This is the load-carrying back of a plug-on feeder for busbar trunking; from the middle of this back's outline, at the level of its contact floor, x runs along the trunking, y up, and z towards a 94 mm high casing whose face is at z = 13.5 mm. It carries four 20 A contacts (x = −19.5, y = ±7.5 and ±22.5; lead screws at x = −32), an earth strip screwed at (−34, −43), a contact plate 56.5 × 84 mm centred on x = −31.25, a rear cover screwed at (52, 36), a 35 mm DIN rail on y = 0 backed at z = −11, a front cover with a 124 × 145 mm spigot, and an M25 gland facing +x at y = −49.5, z = −43. Two latches with 12 mm journals at (−33, ±56.7), each beside a 50 mm detent spring, pull with 344 N; allow 5.5 mm clearance, 8 mm creepage, 40 °C and 20,000 pieces a year.

One piece has to join the latches, rail, contacts and gland, so the pull's main path crosses no seam. Glass-filled, flame-retardant PA6 gives the stiffness, and injection moulding forms all the seats at once.

- Each latch bore runs 30.6 mm deep through a 15.6 mm sleeve. The hook's 344 N acts 12.2 mm off the pivot, and over that length the moment becomes about 137 N at each end.
- Hollow guides at y = ±47 straddle the casing. They reach 17 mm past its face and have a lead-in.
- Ridges 1.4 mm thick and 10.4 mm high stand between the contacts, because 15 mm pitch alone leaves too little air. Barriers inside part the lead screws and stiffen the slotted floor.
- The gland's wall is 3 mm thick at its root and belongs to the base, not to the front cover, so the cable stays wired when that comes off. Two cheeks brace it. Its hole needs the mould's only slide.

The model, in build123d:

```python
"""Base."""

from build123d import *

FACE_Z, EDGE_T = 13.5, 1  # the casing's face, on which plate and rear cover seat, and its edges
ADD, CUT = Mode.ADD, Mode.SUBTRACT
WALL, RIB, PLAY, END_PLAY = 2, 1.4, 0.3, 0.2
DRAFT, FINE = 1, 0.6  # degrees: walls; ribs and bores
FAR = 90  # beyond every piece
HALF_X, HALF_Y, SEAM_Z = 62, 73.5, -24.5
RIM_X, RIM_Y, RIM_R, RIM_Z = 65, 76, 3.5, -20
BAND_X, BAND_Y = 63.5, 66.5
BEVEL_Y, BEVEL = 69, 35
DECK_Y, DECK_Z = 44.5, 9
SIDE_RIB_Y, SIDE_RIB_H = 20, 0.6
WELL_X = 9
SEAT_Y, SEAT_Z = 49, 10
GUIDE_X, GUIDE_Y, GUIDE_Z, GUIDE_WALL = (-18, -3), (47, 57), 30.5, 1.8
BUTTRESS_Z, STOP_WALL, STOP_H = 21, 2.6, 3.5
FINGER = [(-SEAT_Y, SEAT_Z), (-SEAT_Y, 15.5), (-51.5, 23), (-55.5, 23), (-55.8, SEAT_Z)]
FINGER_ROOT = 3.6
LUG, LUG_Z = (48.5, 56.5, -55.5, -51.5), 6
LEDGE, LEDGE_Z = (42, 43.5, -60, -52), 1.2
HOOK_SLOT_X, HOOK_SLOT_Y = (29, 51), (-38, -29.5)  # for the hooks of the rear cover
ENTRY_D, ENTRY_Y, ENTRY_Z = 25.3, -49.5, -43  # gland hole M25 to EN 62444, in line with the outgoing cores
ENTRY_HALF, ENTRY_T, ENTRY_R, CHEEK_L = 19.5, 3, 8, 8  # the gland's wall and its cheeks
LEAD_SLOT_X, LEAD_SLOT = -38.5, (25, 10)
COVER_X = 62
COVER_Y = 72.5
SPIGOT_H = 2.2
REBATE_Z = SEAM_Z + SPIGOT_H + PLAY
COVER_SCREWS = [(-52, -36), (52, 36)]
CLEAR_D = 4.5
INSERT_D = 5.6
FLANGE_T = 0.8
INSERT_BOSS = 10
TAPPING_D, PILOT_D, BOSS_D, BLIND_Z = 4, 3.4, 8.8, -1.4
SMALL_PILOT = 2.1
SMALL_BOSS = 6
PITCH = 15
POLES = {"L1": 1.5 * PITCH, "L2": 0.5 * PITCH, "L3": -0.5 * PITCH, "N": -1.5 * PITCH}
BARRIERS, RIDGE_X, SPINE_X = [n * PITCH for n in range(-2, 3)], -47, -25
EARTH_X = -34
EARTH_W = 8
EARTH_SLOT_Y = (-37.9, -32)
EARTH_SCREW_Y = -43
EARTH_Z = -9
BEAD_H = 0.8
PLATE_X, PLATE_Y, PLATE_R, PLATE_Z = (-59.5, -3), 42, 6.5, FACE_Z - BEAD_H
UNDER_Z = PLATE_Z - WALL
CENTRE_SCREW = (-53.5, 0)
PLATE_SCREWS = [(-11, -36.5), (-11, 36.5)]
PIVOT_X = -33
PIVOT_Y = 56.7
NIP = 0.3  # the hook takes up the play of its journal and draws the unit tight
LATCH_Z = (FACE_Z + EDGE_T - NIP, 21.5)
ARM_L, ARM_IN, HUB = 28.5, -0.5, 8.3
ROOT_R = 0.8
JOURNAL_D, SLEEVE_D, SLEEVE_Z, FLAT = 12, 15.6, -16.6, 4.3
LEAF_SPAN, LEAF_TAB, LEAF_W, LEAF_T, LEAF_STEP = 44, 3, 14, 0.8, 1.5
PRELOAD = 0.6
LEAF_Y = PIVOT_Y + FLAT - PRELOAD
RAIL_Z = -11
RAIL_TROUGH = 27
RAIL_SCREWS = [(-9, 0), (17, 0)]
CRADLE_T, CRADLE_Y, CRADLE_Z, BRACE_Z = 1.6, 15.5, -12.7, -7
ROW_STOP_Y, ROW_STOP_Z = 21, -20
BREAKER_X = 16
MODULE = 17.8
BREAKER = (3 * MODULE, 85, 44, 45, 68)  # width, height, depth of shoulders, height and depth of nose


def rectangle(x0, x1, y0, y1, mode=ADD):
    """A rectangle of the current sketch, between its edges."""
    with Locations(((x0 + x1) / 2, (y0 + y1) / 2)):
        Rectangle(abs(x1 - x0), abs(y1 - y0), mode=mode)


def draw(sketch, start, end, mode=ADD, draft=DRAFT):
    """Extrudes a sketch so that it narrows from the level start to the level end."""
    solid = extrude(sketch, abs(end - start), taper=draft, mode=Mode.PRIVATE)
    add(Pos(Z=start) * (solid if end > start else solid.mirror(Plane.XY)), mode=mode)


def block(x0, x1, y0, y1, start, end, mode=ADD, draft=DRAFT, r=0):
    """A drafted block or pocket."""
    with BuildSketch() as outline:
        rectangle(x0, x1, y0, y1)
        if r:
            fillet(outline.vertices(), r)
    draw(outline.sketch, start, end, mode, draft)


def boss(places, d, start, end, mode=ADD, draft=FINE):
    """Drafted round bosses or holes."""
    with BuildSketch() as circles:
        with Locations(*places):
            Circle(d / 2)
    draw(circles.sketch, start, end, mode, draft)


def bevel(side, inset=0):
    """Cuts the bevel between the back of the base and one of its end walls."""
    with Locations(Location((0, side * BEVEL_Y, 0), (-side * BEVEL, 0, 0))), Locations((0, side * 4, 3 - inset)):
        Box(2 * FAR, 9, 6, mode=CUT)


def entry_outline(play=0):
    """The gland's wall as seen along its hole, or with play the notch that it fills in the cover."""
    half, top = ENTRY_HALF + play, ENTRY_Z - ENTRY_HALF - play
    with BuildSketch(Plane.YZ) as outline:
        with Locations((ENTRY_Y, (DECK_Z + top) / 2)):
            Trapezoid(2 * half, DECK_Z - top, 90 - FINE, rotation=180)
        fillet(outline.vertices().group_by(Axis.Y)[0], ENTRY_R + play)
    return outline.sketch


def tub(inset):
    """The solid form of the base: its outside, or with an inset of one wall its inside."""
    with BuildPart() as form:
        x, y = HALF_X - inset, HALF_Y - inset
        block(-x, x, -y, y, SEAM_Z, SEAT_Z - inset)
        block(-FAR, FAR, -DECK_Y - 1, DECK_Y + 1, DECK_Z - inset, SEAT_Z, CUT, 0)
        for side in (1, -1):
            # The back lies low round the deck and each latch seat
            with BuildSketch(Plane.XY.offset(-inset)):
                rectangle(-FAR, FAR, side * (DECK_Y - inset), side * FAR)
                rectangle(-FAR, GUIDE_X[0] + 1 - inset, side * (SEAT_Y + inset), side * (BAND_Y - inset), CUT)
            extrude(amount=SEAT_Z + 1, taper=-DRAFT, mode=CUT)
            bevel(side, inset)
        # Well for the contact plate
        with BuildSketch(Plane.XY.offset(-inset)) as well:
            if inset:
                rectangle(-FAR, WELL_X + inset, -SEAT_Y, SEAT_Y)
            else:
                rectangle(PLATE_X[0] - PLAY, WELL_X, -PLATE_Y - PLAY, PLATE_Y + PLAY)
                fillet(well.vertices().group_by(Axis.X)[0], PLATE_R - 0.5)
        extrude(amount=SEAT_Z, taper=-DRAFT, mode=CUT)
    return form.part


def base_outside():
    """The base before it is hollowed, with all that stands on its outside."""
    with BuildPart() as base:
        add(tub(0))
        block(-RIM_X, RIM_X, -RIM_Y, RIM_Y, SEAM_Z, RIM_Z, r=RIM_R)
        for side in (1, -1):
            # End band, a little wider than the tub
            with BuildPart():
                block(-BAND_X, BAND_X, side * (BAND_Y + 0.5), side * HALF_Y, SEAM_Z, 0)
                bevel(side)
            rib_y = side * SIDE_RIB_Y
            block(-HALF_X - SIDE_RIB_H, -HALF_X + RIB, rib_y - RIB / 2, rib_y + RIB / 2, RIM_Z, DECK_Z, draft=FINE)
            # Hollow guide with a lead-in, its buttress, and the wall that stops the open latch
            (x0, x1), (y0, y1), wall = GUIDE_X, GUIDE_Y, GUIDE_WALL
            block(x0, x1, side * y0, side * BAND_Y, 0, BUTTRESS_Z, draft=FINE)
            block(x0, x1, side * y0, side * y1, 0, GUIDE_Z, draft=FINE)
            block(PIVOT_X + HUB - 0.15, x0 + 1, side * (BAND_Y - STOP_WALL), side * BAND_Y, 0, BUTTRESS_Z, draft=FINE)
            block(x0 + wall, x1 - wall, side * (y0 + wall), side * (y1 - wall), GUIDE_Z, 0, CUT, FINE)
            block(x0 + wall, x1 - wall, side * y1, side * (BAND_Y - wall), BUTTRESS_Z, 0, CUT, FINE)
            with BuildSketch(Plane.YZ.offset(x0)):
                Polygon((side * y0, GUIDE_Z - 4), (side * (y0 + 1), GUIDE_Z), (side * y0, GUIDE_Z), align=None)
            extrude(amount=x1 - x0, dir=(1, 0, 0), mode=CUT)
            # Pivot boss, and the stop of the shut latch
            pivot = [(PIVOT_X, side * PIVOT_Y)]
            boss(pivot, SLEEVE_D + 0.4, 0, LATCH_Z[0] - END_PLAY)
            boss(pivot, JOURNAL_D + 2 * ROOT_R, LATCH_Z[0], LATCH_Z[0] - 1, CUT, 45)
            boss(pivot, JOURNAL_D + PLAY, LATCH_Z[0], -WALL, CUT)
            stop_x, stop_y = PIVOT_X - ARM_L + 0.5, PIVOT_Y + ARM_IN + 0.1
            block(stop_x, stop_x + WALL, side * (stop_y - 5), side * stop_y, SEAT_Z, SEAT_Z + STOP_H, draft=FINE)
        # Guard for the lower latch's grip
        with BuildSketch(Plane.YZ.offset(-FAR)) as finger:
            Polygon(*FINGER, align=None)
        with BuildPart():
            block(-HALF_X + 0.7, -HALF_X + 0.7 + WALL, -BAND_Y, -DECK_Y, SEAT_Z, GUIDE_Z, draft=FINE)
            with BuildSketch(Plane.XZ.offset(DECK_Y)):
                x = -HALF_X + 0.7
                Polygon((x + 1, SEAT_Z), (x + FINGER_ROOT, SEAT_Z), (x + 1, GUIDE_Z), align=None)
            extrude(amount=BAND_Y - DECK_Y)
            extrude(finger.sketch, FAR, dir=(1, 0, 0), mode=Mode.INTERSECT)
        # Ridges part the jaws; the plate's outer screw ends in a blind boss, away from all that is live
        for y in BARRIERS:
            block(RIDGE_X, PLATE_X[1] - WALL - PLAY, y - RIB / 2, y + RIB / 2, 0, UNDER_Z - PLAY, draft=FINE)
        boss([CENTRE_SCREW], SMALL_BOSS, 0, DECK_Z)
        boss([CENTRE_SCREW], SMALL_PILOT, DECK_Z, 1, CUT)
        block(*LUG, 0, LUG_Z)
        block(*LEDGE, 0, LEDGE_Z)
    return base.part


with BuildPart() as base:
    add(base_outside())
    add(tub(WALL), mode=CUT)
    # Rebate for the cover's spigot
    x, y = COVER_X + PLAY, COVER_Y + PLAY
    block(-x, x, -y, y, SEAM_Z, REBATE_Z, CUT, r=1)
    x = HALF_X - WALL
    with BuildPart():
        block(x, x + ENTRY_T, -FAR, 0, REBATE_Z, ENTRY_Z - ENTRY_HALF, draft=FINE)
        for side, root in ((-1, -WALL), (1, DECK_Z - WALL)):
            y = ENTRY_Y + side * ENTRY_HALF
            block(x - CHEEK_L, x + 1.2, y - side * WALL, y + side, root, ENTRY_Z, draft=FINE)
        extrude(entry_outline(), FAR, dir=(1, 0, 0), mode=Mode.INTERSECT)
        with BuildSketch(Plane.YZ.offset(x)):
            with Locations((ENTRY_Y, ENTRY_Z)):
                Circle(ENTRY_D / 2)
        extrude(amount=ENTRY_T, mode=CUT)
    # Bosses of the cover screws, on which the inserts' flanges bear; the first is tied to a barrier
    x, y = COVER_SCREWS[0]
    block(x - 3.5, x + 3.5, y, BARRIERS[0], -WALL, EARTH_Z)
    boss(COVER_SCREWS[:1], INSERT_BOSS, -WALL, SEAM_Z)
    boss(COVER_SCREWS[1:], BOSS_D, DECK_Z - WALL, SEAM_Z)
    boss(COVER_SCREWS, CLEAR_D + 0.6, SEAM_Z, DECK_Z, CUT)
    # Latch sleeves, each open toward its detent leaf, and the slotted ribs that carry this
    for side in (1, -1):
        pivot = [(PIVOT_X, side * PIVOT_Y)]
        boss(pivot, SLEEVE_D, SEAT_Z - WALL, SLEEVE_Z)
        block(PIVOT_X - FLAT, PIVOT_X + FLAT, side * PIVOT_Y, side * (BAND_Y - 1), SEAT_Z - WALL, -WALL)
        boss(pivot, JOURNAL_D + PLAY, LATCH_Z[0], -WALL, CUT)
        boss(pivot, JOURNAL_D + PLAY, SLEEVE_Z, -WALL, CUT)
        block(PIVOT_X - HUB, PIVOT_X + HUB, side * (LEAF_Y - 0.8), side * BAND_Y, SLEEVE_Z, -WALL, CUT)
        for end in (1, -1):
            x = PIVOT_X + end * LEAF_SPAN / 2
            root = SEAT_Z - WALL if end < 0 else -WALL
            block(x, x + end * WALL, side * (SEAT_Y + 1), side * (BAND_Y - 1), root, SLEEVE_Z, draft=FINE)
            block(x, x + end * WALL, side * (BAND_Y - RIB), side * BEVEL_Y, -WALL, SLEEVE_Z, draft=FINE)
            block(x - LEAF_TAB, x + LEAF_TAB, side * (LEAF_Y - 1.2), side * (LEAF_Y + LEAF_T),
                  SLEEVE_Z, SLEEVE_Z + LEAF_W - LEAF_STEP, CUT, 0)
    # Rail bosses; the hole of the second runs right through
    boss(RAIL_SCREWS[:1], BOSS_D, -WALL, RAIL_Z)
    boss(RAIL_SCREWS[1:], BOSS_D, DECK_Z - WALL, RAIL_Z)
    # Cradles centre the rail; their braces lie low, so that a breaker can tilt 13 degrees to hook on
    for (x, _), root, reach in zip(RAIL_SCREWS, (-WALL, DECK_Z - WALL), (BARRIERS[-1], DECK_Y - 1)):
        with BuildPart():
            block(x - CRADLE_T / 2, x + CRADLE_T / 2, -reach, reach, root, BRACE_Z, draft=FINE)
            block(x - CRADLE_T / 2, x + CRADLE_T / 2, -CRADLE_Y, CRADLE_Y, root, CRADLE_Z, draft=FINE)
            y = RAIL_TROUGH / 2 + END_PLAY
            block(x - WALL, x + WALL, -y, y, CRADLE_Z, RAIL_Z, CUT)
    # Two ribs stop the breaker in line with the cover's window
    x = BREAKER_X + BREAKER[0] / 2 - END_PLAY
    for y in (ROW_STOP_Y, -ROW_STOP_Y):
        block(x, HALF_X - 1, y - CRADLE_T / 2, y + CRADLE_T / 2, DECK_Z - WALL, ROW_STOP_Z, draft=FINE)
    boss(RAIL_SCREWS[:1], PILOT_D, RAIL_Z, BLIND_Z, CUT, 0)
    boss(RAIL_SCREWS[1:], PILOT_D, RAIL_Z, DECK_Z, CUT)
    # Barriers part the terminals and, with their spine, stiffen the slotted floor
    for y in BARRIERS:
        block(1 - HALF_X, SPINE_X + 1, y - RIB / 2, y + RIB / 2, -WALL, EARTH_Z, draft=FINE)
    block(SPINE_X, SPINE_X + RIB, BARRIERS[0] - 1, SEAT_Y + 1, -WALL, EARTH_Z, draft=FINE)
    # Earth boss and slot; lead slots; holes for the plate's screws
    x0, x1 = EARTH_X - EARTH_W / 2 - PLAY, EARTH_X + EARTH_W / 2 + PLAY
    boss([(EARTH_X, EARTH_SCREW_Y)], INSERT_BOSS, -WALL, EARTH_Z + FLANGE_T)
    block(EARTH_X - RIB, EARTH_X + RIB, EARTH_SCREW_Y, -SEAT_Y - 1, -WALL, EARTH_Z + FLANGE_T)
    boss([(EARTH_X, EARTH_SCREW_Y)], INSERT_D, EARTH_Z, BLIND_Z, CUT, 0)
    block(x0, x1, *EARTH_SLOT_Y, -WALL, 0, CUT, 0)
    with BuildSketch():
        with Locations(*[(LEAD_SLOT_X, y) for y in POLES.values()]):
            SlotOverall(*LEAD_SLOT)
        with Locations(*PLATE_SCREWS):
            Circle(TAPPING_D / 2 + PLAY)
    extrude(amount=-WALL, mode=CUT)
    block(*HOOK_SLOT_X, *HOOK_SLOT_Y, DECK_Z - WALL, DECK_Z, CUT, 0)

result = base.part
```
